At one end of the forearm's roll, an inductive sensor must see a target that turns with the forearm. Please design that target.

Measure from the roll axis, and along it from the sensor's face.

- Sensor: flush type, 4 mm range on steel. The middle of its face is 28.3 mm from the axis.
- Carrier of the target: a Ø52 disc whose flat face stands 3.6 mm from the sensor's face. It has two M2.5 threads, 23.2 mm out and 7 mm apart.
- A Ø39.7 thrust bearing turns in the middle of that gap.
- A motor passes 40 mm from the axis, so everything must stay inside that radius.

Load: none but its own weight. Dry rooms, 150 pieces a year.

Steel comes first here: an inductive sensor with 4 mm of range on steel keeps only about 1.6 mm on aluminium, and the gap will be larger than that. So the vane is DC01 sheet, laser-cut flat and painted.

At 1.5 mm thick it leaves 2.1 mm to the sensor, about half the range. The M2.5 button heads stand 1.4 mm high and still pass the sensor by 0.7 mm.

It reaches from 20.3 to 35.5 mm from the axis. The inner edge clears the thrust bearing by 0.45 mm, and the middle lies at 27.9 mm, almost on the sensor's own. It is 14 mm wide. The outer corners run at 36.0 mm, inside the 40 mm limit.

About 5 mm of its length lies on the disc, enough for the two screws side by side, which also keep it from turning.

The model, in build123d:

```python
"""Roll vane. The roll axis is the z axis; z = 0 is the disc's face, and z points to the sensor, whose face is at z = 3.6."""

from build123d import *

CLEARANCE = {2.5: 2.9, 3: 3.4, 4: 4.5, 5: 5.5, 6: 6.6}
VANE_R, VANE_WIDTH, VANE_T, VANE_SCREWS = (20.3, 35.5), 14, 1.5, [(23.2, -3.5), (23.2, 3.5)]  # mild steel, 2.1 from the roll sensor's face
X, Y, Z = Vector(1, 0, 0), Vector(0, 1, 0), Vector(0, 0, 1)


def at(point, way, across=None):
    """A place whose z axis points the given way."""
    return Location(Plane(origin=point, z_dir=way, x_dir=across or (Y if abs(way.X) > 0.9 else X)))


def on_z(z, points, way=1):
    return [at((x, y, z), Z * way) for x, y in points]


def sink(places, *steps):
    """Holes from each place down its z axis; steps are the (diameter, depth) corners of the hole's wall."""
    section = [(0, 0, 0), *[(d / 2, 0, -depth) for d, depth in steps], (0, 0, -steps[-1][1])]
    tool = Solid.revolve(Face(Wire.make_polygon(section)), 360, Axis.Z)
    with Locations(*places):
        add(tool, mode=Mode.SUBTRACT)


def drill(places, diameter, depth):
    sink(places, (diameter, 0), (diameter, depth))


inner, outer = VANE_R
with BuildPart() as vane:
    with BuildSketch():
        with Locations(((inner + outer) / 2, 0)):
            RectangleRounded(outer - inner, VANE_WIDTH, 1)
    extrude(amount=VANE_T)
    drill(on_z(VANE_T, VANE_SCREWS), CLEARANCE[2.5], VANE_T)

result = vane.part
```
